- Holds a webcam's head down on its neck so that it turns stiffly by hand and never rattles.
- Datum: the axis of the neck's post, where it comes through a flat land inside the head.
- The post is 7 mm across, with a groove 5 mm in diameter and 1.2 mm wide. The groove's upper flank is 0.87 mm above the land and must be pushed up, away from it.
- The land runs 17 mm to each side of the axis.
- Goes in sideways after the post, up a ramp that rises 0.8 mm and ends 1.7 mm before the axis. Past the axis there is 2.6 mm before the housing's inner corner curves up; at 3.5 mm it has risen 0.3 mm.
- Behind, two fingers 12 mm apart stand 10.2 mm from the axis and stop it backing out.
- Wanted: about 35 N, lasting for years of daily turning. The tilt joint puts up to 0.10 N m on the seat.
- Yearly need: 200,000.

The gap under the flank is under a millimetre, too low for a coil, so I use an arched strip. It is 301 stainless, 0.5 mm thick, blanked, bent and tumbled.

- It is a fork: a 5.2 mm slot slides round the 5 mm groove, and the prongs reach 3 mm past the axis.
- The middle 9 mm is flat and pushes on the post's collar. The wings slope down 2° to tips 30 mm apart, which stand on the land. That raises the upper face 0.87 mm, to the flank.
- The wings are set 6° steeper before fitting; flattening them gives the force. I estimate 35 N, to be tested. Free, the arch stands 1.1 mm higher; the ramp takes up 0.8 mm of that, and the other 0.3 mm must be pressed down as the prongs enter the groove.
- They taper to 3 mm at the tips, which spreads the bending along them.
- The back edge is 14 mm wide and 10 mm from the axis, so both fingers cover it with 0.2 mm to spare.
- Bends have a 2 mm radius, four thicknesses, so hard strip does not crack.

The model, in OpenSCAD:

```openscad
/*
Swivel spring, drawn as fitted, not as bent. The origin is on the post's axis at the underside of the flat middle,
0.37 mm above the land; z runs up the post, and +y is the way the spring slides in.
*/

$fn = 96;

WAIST_D = 5;
FORK_L = 30;
FORK_T = 0.5;
FORK_TIP = 3;
FORK_PRONG = 3;
FORK_BACK = 10;
FORK_TOP = 14;
FORK_FLAT = 9;
FORK_ARCH = 2;
FORK_RISE = (FORK_L - FORK_FLAT) / 2 * tan(FORK_ARCH);

bend_r = 4 * FORK_T;
corner_r = 0.6;
eps = 0.1;  // the strip runs this far past the plan

function reversed(points) = [for (i = [len(points) - 1 : -1 : 0]) points[i]];
function mirrored(points) = [for (p = reversed(points)) [-p.x, p.y]];

// The swivel spring's right half, from its slot's mouth round to its back.
function fork_corners() = [
    [WAIST_D / 2 + 0.1, FORK_PRONG],
    [FORK_FLAT / 2 + 1, FORK_PRONG],
    [FORK_L / 2, FORK_TIP / 2],
    [FORK_L / 2, -FORK_TIP / 2],
    [FORK_TOP / 2, -FORK_BACK]
];

half = fork_corners();
root = [WAIST_D / 2 + 0.1, 0];

// The underside's right half, from the flat through the rounded bend to the tip.
half_bends = [
    for (a = [0, FORK_ARCH / 2, FORK_ARCH])
        [FORK_FLAT / 2 - bend_r * tan(FORK_ARCH / 2) + bend_r * sin(a), bend_r * (cos(a) - 1)],
    [FORK_L / 2 + eps, -FORK_RISE - eps * tan(FORK_ARCH)]
];
bends = concat(mirrored(half_bends), half_bends);

module arch() {
    polygon(concat(bends, [for (p = reversed(bends)) p + [0, FORK_T]]));
}

module strip() {
    rotate([90, 0, 0])
        linear_extrude(height = 2 * (FORK_BACK + eps), center = true)
            arch();
}

module plan() {
    slot_end = [for (a = [180 : 360 / $fn : 360]) root.x * [cos(a), sin(a)]];
    translate([0, 0, -2])
        linear_extrude(height = 4)
            offset(r = corner_r)
                offset(delta = -corner_r)
                    polygon(concat(slot_end, half, mirrored(half)));
}

intersection() {
    strip();
    plan();
}
```
